Roof and mounting of a servo. z is from its underside, x from its middle; axes lie at y 0; mm throughout.
- Starts at z 27.5, 40.5 x 20.2, over lips 38.0 x 17.7 outside, 1 high. The frame bears at z 27.5; rubber mounts 4.5 at (±24.5, ±4.8).
- Screws 2 mm enter from below at (±17.9, ±7.8), tips z 33.3.
- x -10.1: bearing 10 x 3 from z 35.88, 209 N radial; 5.9 spline passes out; horn above z 40.
- Bushes 3.5 x 1.6 upward from z 35.88 (x 0.9) and 36.13 (x 9.9); pins reach z 37.5.
- Clear gears: diameter 17.1 at x -10.1 to z 32.9; 14.5 at x 0.9 to z 35.5; 15.1 at x 9.9 to z 28.3, then 10.2 to z 32.9 and 5.1 to z 35.75.
- Stop the output 98° each way at 1.99 N m. Its lug, 2 wide, reaches 7.2 from the axis, z 32.9 to 35.4, toward -x at neutral.
- Label 10.8 x 16.2 x 0.15. Yearly: 100,000.

The cover joins mounting tabs, bearing seat, pin seats and stops in one piece, which only a moulding does well at this number. The material is glass-filled nylon, with 1.2 mm general walls.

The tabs are 2.5 mm thick, each with a rib down from the end wall. Their holes open to the tab's end through 2.6 mm slots.

The bearing seat is 9.96 mm, a 0.04 mm press on the outer ring. A 0.15 mm relief above keeps the roof off the inner ring, which turns. A 13.1 mm boss leaves about 1.6 mm of wall round the seat, and its top ends at z 39.8, under the horn.

Two posts, 3.2 mm thick, hang from the roof and run into the side walls. They begin 5.25 mm from the output's axis, so the lug overlaps them by about 1.9 mm and pushes with 1.99 N m / 6.2 mm = 320 N.

The case screws form their threads in 1.7 mm pilots, 6.8 mm deep. The label lies in a 0.2 mm recess, below the surface that rubs.

The part in CadQuery (millimetres):

```python
"""Top cover."""

from math import cos, hypot, radians, sin
import cadquery as cq

LENGTH, WIDTH, CORNER_R, WALL = 40.5, 20.2, 0.5, 1.2
COVER_Z = 27.5
SHOULDER_Z = 36.5
ROOM_W = WIDTH - 2 * WALL
DRAFT, LEAD_IN, EDGE_R, INSIDE_R = 0.6, 0.3, 0.25, 0.3
SCREW_X, SCREW_Y = 17.9, 7.8
CORNERS = [(i * SCREW_X, j * SCREW_Y) for i in (-1, 1) for j in (-1, 1)]
SCREW_HOLE_D = 2.3
SCREW_PILOT_D = 1.7
SCREW_BOSS_D = 4.2
STAGE_3, STAGE_4 = (0.4, 10, 35, 0.01, 0.03), (0.5, 11, 33, 0.01, 0.01)


def centre_distance(stage):
    return stage[0] * (stage[1] + stage[2]) / 2


OUTPUT_X = -10.1
CENTRE_X = OUTPUT_X + centre_distance(STAGE_4)
SECOND_X = CENTRE_X + centre_distance(STAGE_3)
END_PLAY, GEAR_GAP = 0.08, 0.6  # at each thrust face; between gears that overlap, which keep 0.29 at the ends of their play
PASS_GAP = 0.3
WHEEL_1_T, WHEEL_2_T, WHEEL_3_T, OUTPUT_T = 1.0, 1.5, 2.0, 4.0  # face widths
WHEEL_1_Z = 25.2
WHEEL_2_Z = WHEEL_1_Z + WHEEL_1_T + GEAR_GAP
OUTPUT_Z = WHEEL_2_Z + WHEEL_2_T + GEAR_GAP
WHEEL_3_Z = OUTPUT_Z + OUTPUT_T + GEAR_GAP
GEARS_TOP = WHEEL_3_Z + WHEEL_3_T
PINION_2_TOP = GEARS_TOP + 0.25  # it stands above wheel 3, whose teeth pass under the flange of its bush
BREAK = 0.1  # rounds the label pad's upper edge; also the margin for picking edges
BUSH_D = 3.5
BUSH_FLANGE_T = 0.3
BUSH_CHAMFER = 0.2
BUSH_BOSS_D = 5.8
PLASTIC_PRESS = 0.04
BUSH_SEAT_D = BUSH_D - PLASTIC_PRESS
COVER_BUSH_Z = GEARS_TOP + END_PLAY + BUSH_FLANGE_T
SECOND_BUSH_Z = PINION_2_TOP + END_PLAY + BUSH_FLANGE_T
COVER_BUSHES = [(CENTRE_X, COVER_BUSH_Z), (SECOND_X, SECOND_BUSH_Z)]
PIN_SEAT_TOP = 37.6
TIP_Z = 44.0
BEARING_D = 10.0
BEARING_W = 3.0
RING_T = 0.5
COVER_SEAT_D = BEARING_D - PLASTIC_PRESS
RING_RELIEF = 0.15
END_FLOAT = 0.15  # between collar and upper bearing, so that the case screws don't load the balls
UPPER_BEARING_Z = COVER_BUSH_Z
STOP_ANGLE = 98
STOP_LUG_W = 2.0
STOP_POST_T = 3.2
STOP_POST_R = 5.25
TAB_SPAN, TAB_T, TAB_END_W, TAB_R = 56.5, 2.5, 19.5, 1.6
MOUNT_X, MOUNT_Y, MOUNT_D, MOUNT_SLOT = 24.5, 4.8, 4.5, 2.6
RIB_L, RIB_H, RIB_FOOT_W, RIB_TOP_W = 6.8, 1.7, 2.0, 0.5
PLATEAU_Z, PLATEAU_W, DISC_D, BLEND_R, ARC_D = 38.3, 18.0, 19.9, 2.0, 14.0
PAD_X0, PAD_X1, PAD_Z, BUMP_D = 1.4, 14.8, 38.9, 4.5
LABEL_L = 10.8
LABEL_W = 16.2
LABEL_R = 1.2
LABEL_GAP = 0.15
LABEL_RECESS = 0.2
LABEL_X = (PAD_X0 + PAD_X1) / 2
BOSS_D, BOSS_Z, BOSS_RING_D, BOSS_RING_H, SPLINE_HOLE_D = 13.1, 39.6, 11.2, 0.2, 6.4
SCREW_PILOT_L = 6.8


def level(z):
    return cq.Workplane("XY", origin=(0, 0, z))


def drafted(plan, z0, z1):
    """The plan drawn from z0 to z1, narrowing by the mould's draft."""
    return level(z0).placeSketch(plan).extrude(z1 - z0, taper=DRAFT)


def hollow(plan, mouth_z, floor_z):
    """A moulded room: drafted from its mouth, and rounded where its walls meet its floor."""
    return drafted(plan, mouth_z, floor_z).faces(">Z").edges().fillet(INSIDE_R)


def room_plan():
    """The room inside a case part, less the screw bosses in its corners."""
    return (
        cq.Sketch()
        .rect(LENGTH - 2 * WALL, WIDTH - 2 * WALL)
        .rarray(2 * SCREW_X + SCREW_BOSS_D, 2 * SCREW_Y + SCREW_BOSS_D, 2, 2)
        .rect(2 * SCREW_BOSS_D, 2 * SCREW_BOSS_D, mode="s")
        .reset()
        .vertices("not (>X or <X or >Y or <Y)")
        .fillet(SCREW_BOSS_D / 2)
        .reset()
        .vertices(">X or <X or >Y or <Y")
        .fillet(CORNER_R)
        .reset()
    )


def plateau_plan(inset=0.0):
    """The raised roof over the gears: a disc round the output that runs on as a block."""
    end_x = PAD_X1 - inset
    return (
        cq.Sketch()
        .push([(OUTPUT_X, 0)])
        .circle(DISC_D / 2 - inset)
        .reset()
        .push([((OUTPUT_X + end_x) / 2, 0)])
        .rect(end_x - OUTPUT_X, PLATEAU_W - 2 * inset)
        .reset()
        .clean()
        .vertices("<X")
        .fillet(BLEND_R)
        .reset()
    )


tab_top, roof_z = COVER_Z + TAB_T, SHOULDER_Z - WALL

# Mounting tabs with their slotted holes
half = [(LENGTH / 2 - CORNER_R, -WIDTH / 2), (TAB_SPAN / 2, -TAB_END_W / 2),
        (TAB_SPAN / 2, TAB_END_W / 2), (LENGTH / 2 - CORNER_R, WIDTH / 2)]
tabs = cq.Sketch().polygon([*half, *[(-x, -y) for x, y in half], half[0]]).vertices("<X or >X").fillet(TAB_R).reset()
cover = (
    drafted(tabs, COVER_Z, tab_top)
    .cut(level(COVER_Z).rarray(2 * MOUNT_X, 2 * MOUNT_Y, 2, 2).circle(MOUNT_D / 2).extrude(TAB_T))
    .cut(level(COVER_Z).rarray(TAB_SPAN, 2 * MOUNT_Y, 2, 2).rect(TAB_SPAN - 2 * MOUNT_X, MOUNT_SLOT).extrude(TAB_T))
    .faces(">Z").edges().fillet(EDGE_R)
)

# Body up to the shoulder
body_plan = cq.Sketch().rect(LENGTH, WIDTH).vertices().fillet(CORNER_R).reset()
cover = cover.union(drafted(body_plan, COVER_Z, SHOULDER_Z).faces(">Z").edges().fillet(EDGE_R))

# A rib runs down from each end wall into its tab
for side in (-1, 1):
    x = side * (LENGTH / 2 - EDGE_R)
    rib_end = cq.Wire.makePolygon(
        [cq.Vector(x, -RIB_FOOT_W / 2, tab_top), cq.Vector(x, RIB_FOOT_W / 2, tab_top),
         cq.Vector(x, RIB_TOP_W / 2, tab_top + RIB_H), cq.Vector(x, -RIB_TOP_W / 2, tab_top + RIB_H)],
        close=True,
    )
    run = cq.Vector(side * RIB_L, 0, -RIB_H).normalized() * (1.05 * hypot(RIB_L, RIB_H))
    cover = cover.union(cq.Workplane(obj=cq.Solid.extrudeLinear(cq.Face.makeFromWires(rib_end), run)))

# Plateau, the arc over the second pin, and the label pad with the bump over the centre pin
plateau_h = PLATEAU_Z - SHOULDER_Z + EDGE_R
plateau = (
    level(SHOULDER_Z - EDGE_R).placeSketch(plateau_plan()).extrude(plateau_h)
    .union(level(SHOULDER_Z - EDGE_R).center(SECOND_X, 0).circle(ARC_D / 2).extrude(plateau_h))
)
pad = (
    level(PLATEAU_Z).center(LABEL_X, 0).rect(PAD_X1 - PAD_X0, PLATEAU_W).extrude(PAD_Z - PLATEAU_Z)
    .union(level(PLATEAU_Z).center(CENTRE_X + BUMP_D / 2, 0).slot2D(2 * BUMP_D, BUMP_D).extrude(PAD_Z - PLATEAU_Z))
)
cover = cover.union(plateau).union(pad)


def on_plateau_rim(edge):
    """Whether the edge bounds the plateau's top, other than at the foot of the pad."""
    c = edge.Center()
    pad_foot = CENTRE_X - BUMP_D < c.x < PAD_X1 + BREAK and abs(c.y) < PLATEAU_W / 2 - BREAK
    return abs(c.z - PLATEAU_Z) < BREAK and not pad_foot


cover = cover.edges().filter(on_plateau_rim).fillet(EDGE_R)
cover = cover.faces(">Z").edges().fillet(BREAK)
cover = cover.cut(
    level(PAD_Z).center(LABEL_X, 0)
    .rect(LABEL_L + 2 * LABEL_GAP, LABEL_W + 2 * LABEL_GAP)
    .extrude(-LABEL_RECESS)
    .edges("|Z").fillet(LABEL_R + LABEL_GAP)
)

# Stepped boss round the spline
cover = cover.union(
    level(PLATEAU_Z).center(OUTPUT_X, 0).circle(BOSS_D / 2).extrude(BOSS_Z - PLATEAU_Z)
    .faces(">Z").edges().fillet(LEAD_IN)
)
cover = cover.union(level(BOSS_Z).center(OUTPUT_X, 0).circle(BOSS_RING_D / 2).extrude(BOSS_RING_H))

# Gear room
cover = cover.cut(hollow(room_plan(), COVER_Z, roof_z))
vault = plateau_plan(WALL).vertices(">X").fillet(CORNER_R).reset()
cover = cover.cut(hollow(vault, roof_z - INSIDE_R, PLATEAU_Z - WALL))

# Bosses for the upper bearing and the two pin bushes
for x, d in ((OUTPUT_X, BOSS_D), (CENTRE_X, BUSH_BOSS_D)):
    cover = cover.union(level(COVER_BUSH_Z).center(x, 0).circle(d / 2).extrude(PLATEAU_Z - WALL - COVER_BUSH_Z))
cover = cover.union(
    level(SECOND_BUSH_Z)
    .moveTo(PAD_X1 - WALL / 2, -BUSH_BOSS_D / 2)
    .lineTo(SECOND_X, -BUSH_BOSS_D / 2)
    .threePointArc((SECOND_X - BUSH_BOSS_D / 2, 0), (SECOND_X, BUSH_BOSS_D / 2))
    .lineTo(PAD_X1 - WALL / 2, BUSH_BOSS_D / 2)
    .close()
    .extrude(PLATEAU_Z - WALL - SECOND_BUSH_Z)
)

# Two posts that the output gear's lug meets just beyond the travel
post_z = OUTPUT_Z + OUTPUT_T + END_FLOAT + PASS_GAP
for side in (-1, 1):
    angle = side * (180 - STOP_ANGLE)
    along, across = (STOP_POST_R + WIDTH / 2) / 2, -side * (STOP_LUG_W + STOP_POST_T) / 2
    c, s = cos(radians(angle)), sin(radians(angle))
    post = (
        cq.Sketch()
        .push([(OUTPUT_X + along * c - across * s, along * s + across * c)])
        .rect(WIDTH / 2 - STOP_POST_R, STOP_POST_T, angle=angle)
        .reset()
        .rect(LENGTH, ROOM_W + EDGE_R, mode="i")
    )
    cover = cover.union(drafted(post, PLATEAU_Z - WALL, post_z))

# Bearing seat, with a relief over the inner ring
seat, top = COVER_SEAT_D / 2, UPPER_BEARING_Z + BEARING_W
cover = cover.cut(
    cq.Workplane("XZ", origin=(OUTPUT_X, 0, 0))
    .polyline([(0, UPPER_BEARING_Z), (seat + LEAD_IN, UPPER_BEARING_Z), (seat, UPPER_BEARING_Z + LEAD_IN), (seat, top),
               (seat - RING_T, top), (seat - RING_T, top + RING_RELIEF), (SPLINE_HOLE_D / 2, top + RING_RELIEF),
               (SPLINE_HOLE_D / 2, TIP_Z), (0, TIP_Z)])
    .close()
    .revolve(360, (0, 0, 0), (0, 1, 0))
)

# Bush seats and the pilots of the case screws
for x, z in COVER_BUSHES:
    r, seat_top = BUSH_SEAT_D / 2, z + PIN_SEAT_TOP - COVER_BUSH_Z
    cover = cover.cut(
        cq.Workplane("XZ", origin=(x, 0, 0))
        .polyline([(0, z), (r + BUSH_CHAMFER, z), (r, z + BUSH_CHAMFER), (r, seat_top), (0, seat_top)])
        .close()
        .revolve(360, (0, 0, 0), (0, 1, 0))
    )
cover = (
    cover.faces("<Z").workplane(origin=(0, 0, COVER_Z))
    .pushPoints(CORNERS)
    .cskHole(SCREW_PILOT_D, SCREW_HOLE_D, 90, depth=SCREW_PILOT_L)
)

result = cover
```
